The free edge of a hinged roof leaf, a tray of 2 mm aluminium sheet, must be stiffened from inside. Datum is the corner of the tray's inner floor and the inner face of its edge flange. The fold has an inside radius of 2 mm, and the end flanges leave 920 mm of length. A cover strip, 1 mm thick, lies with its underside 25 mm above the floor, held by nine 3.5 mm tapping screws at a pitch of 100 mm, 12 mm from the flange. When shut, the leaf rests near its corners, on two supports 888 mm apart, with up to 200 N spread along the edge. It lives outdoors, is moved by a small drive, and 400 are needed each year.

The edge needs bending stiffness at little weight, because a drive lifts it. A square tube does that, and 25 mm is just the height between the tray's floor and the cover strip. It is 6063 with a 2 mm wall, which welds to the tray.

Taking the 200 N as even over 888 mm, the moment is 200 x 888 / 8 = 22,200 N mm. The section modulus is about 1,210 mm³ at the middle pilot hole, so the stress is 18 MPa. The edge sags about 1.6 mm.

The tube is sawn to 914 mm, which leaves 3 mm at each end for fitting. It sits 2 mm from the flange, clear of the fold's radius.

Nine pilot holes of 2.8 mm go through the upper wall only. They lie 2.5 mm off the tube's middle, toward the flange, on the screws' line. The 2 mm wall gives the tapping screws their thread.

The model, in FreeCAD:

```python
"""Leaf edge.

The origin is the tube's middle, 14.5 mm from the flange's inner face and 12.5 mm above the tray's floor; x points to the flange and z up.
EDGE_U and the 452 in EDGE_SCREWS count from the leaf's hinge axis, 464 mm from the flange's inner face.
"""

import FreeCAD as App
import Part
from FreeCAD import Vector

LIGHT_WALL = 2
TAPPING_PILOT = 2.8
EDGE_U = 437
EDGE = 25
EDGE_Y = 457
EDGE_SCREWS = [(452, 100 * k) for k in range(-4, 5)]


def tube(start, end, w, h, wall):
    outer = Part.makeBox(w, end - start, h, Vector(-w / 2, start, -h / 2))
    inner = Part.makeBox(w - 2 * wall, end - start, h - 2 * wall, Vector(wall - w / 2, start, wall - h / 2))
    return outer.cut(inner)


edge = tube(-EDGE_Y, EDGE_Y, EDGE, EDGE, LIGHT_WALL)
holes = [Part.makeCylinder(TAPPING_PILOT / 2, EDGE, Vector(u - EDGE_U - EDGE / 2, y, 0)) for u, y in EDGE_SCREWS]
edge = edge.cut(holes)

result = edge
Part.show(result)
```
